This bar turns a pinion's rotation into the push and pull that steers a utility vehicle. Datum: its middle, with the gear centred.
- Pinion: 10 teeth, module 2, 20° pressure angle, right-hand 30° helix, profile shift 0.3, root radius 9.65 mm, teeth thinned by 0.08 mm. Its axis passes 19.65 mm below the bar's axis, 59 mm right of the middle, 20° from square.
- Travel: 55 mm each way.
- A sprung yoke of 11 mm saddle radius presses down over the pinion and takes up all backlash.
- A bush of 22.1 mm bore is centred 96.5 mm left of the middle.
- Ball sockets with M14 x 1.5 studs, 18 mm long, screw into the ends. Their shoulders are 327 mm apart, and the thread stops 2.25 mm short of them.
- Load: 1.06 kN sideways at a ball, up to 179 mm beyond the yoke or bush.
- 10,000 a year.

The side load settles the material. It bends the bar with 1,057 × 179 = 189 Nm at the yoke, where a tooth gap leaves a section modulus of 594 mm³: 318 MPa. I use 42CrMo4, with hardened teeth and a ground 22 mm outside to suit saddle and bush.

The 30° helix less the 20° lean leaves rack teeth slanted by 10°, at a pitch of 6.38 mm. Twenty-one gaps cover 134 mm, about 12 mm more than the travel at each end.

The gaps are cut 0.08 mm wider than nominal. With the pinion's thinned teeth, this lets the yoke sink the bar by 0.16 / (2 tan 20°) = 0.22 mm. The teeth therefore stand only 1.7 mm above the pitch line. That leaves 0.8 mm to the pinion's root, and nearly 0.6 mm once sunk, for its fillets.

Each end is tapped, with a 14.5 mm relief 2.5 mm deep that clears the end of the stud's thread.

The model, in FreeCAD:

```python
"""Rack. Along x about its middle, teeth down."""

import FreeCAD as App
import Part
from FreeCAD import Vector
from math import cos, pi, radians, tan

SKEW = 20  # the input leans this far from square to the rack
TRAVEL = 55  # each way
MIDDLE = -59  # midway between the ball joints
MODULE = 2
PRESSURE = 20
HELIX = 30
BACKLASH = 0.08
TOOTH_ROOT_R = 0.6
RACK_HELIX = HELIX - SKEW
RACK_PITCH = pi * MODULE / cos(radians(RACK_HELIX))
PITCH_LINE = 7.5  # under the rack's axis
RACK_ADDENDUM = 1.7  # short, so that the tips clear the pinion's root fillets once the yoke has taken up the backlash
DRAFT = 2
BARREL_END = 41.5
BOOT_SEAT_L = 8
HOUSING_END = BARREL_END + BOOT_SEAT_L  # stops the right socket
RACK_D = 22
RACK_GAPS = 21
STUD_D = 14
STUD_PITCH = 1.5
RACK_THREAD_L = 20.5
RACK_HOLE_L = 23
RACK_CHAMFER, RELIEF_D, RELIEF_L = 0.8, 14.5, 2.5  # the relief clears the run-out of the stud's thread
RACK_HALF = HOUSING_END + TRAVEL - MIDDLE
FLAT_HALF = RACK_GAPS / 2 * RACK_PITCH + 3


def taper(length, angle=DRAFT):
    return length * tan(radians(angle))


tip, root = -PITCH_LINE - RACK_ADDENDUM, 1.25 * MODULE - PITCH_LINE
half_gap = lambda z: pi * MODULE / 4 + BACKLASH / 2 - taper(z + PITCH_LINE, PRESSURE)

rack = Part.makeCylinder(RACK_D / 2, 2 * RACK_HALF, Vector(-RACK_HALF, 0, 0), Vector(1, 0, 0))
rack = rack.makeChamfer(RACK_CHAMFER, [e for e in rack.Edges if isinstance(e.Curve, Part.Circle)])
rack = rack.cut(Part.makeBox(2 * FLAT_HALF, RACK_D, 4, Vector(-MIDDLE - FLAT_HALF, -RACK_D / 2, tip - 4)))

profile = [(-half_gap(tip), tip), (half_gap(tip), tip), (half_gap(root), root), (-half_gap(root), root)]
points = [Vector(x, -RACK_D, z) for x, z in profile]
gap = Part.Face(Part.makePolygon(points + points[:1])).extrude(Vector(0, 2 * RACK_D, 0))
root_edges = [e for e in gap.Edges if abs(e.CenterOfMass.y) < 1e-6 and abs(e.CenterOfMass.z - root) < 1e-6]
gap = gap.makeFillet(TOOTH_ROOT_R, root_edges)
gap.rotate(Vector(0, 0, 0), Vector(0, 0, 1), -RACK_HELIX)
for k in range(RACK_GAPS):
    rack = rack.cut(gap.translated(Vector(-MIDDLE + (k - RACK_GAPS // 2) * RACK_PITCH, 0, 0)))

for end in (1, -1):
    for diameter, depth in (
        (STUD_D - STUD_PITCH, RACK_HOLE_L),
        (STUD_D, RACK_THREAD_L),
        (RELIEF_D, RELIEF_L),
    ):
        rack = rack.cut(Part.makeCylinder(diameter / 2, depth, Vector(end * RACK_HALF, 0, 0), Vector(-end, 0, 0)))

result = rack
Part.show(result)
```
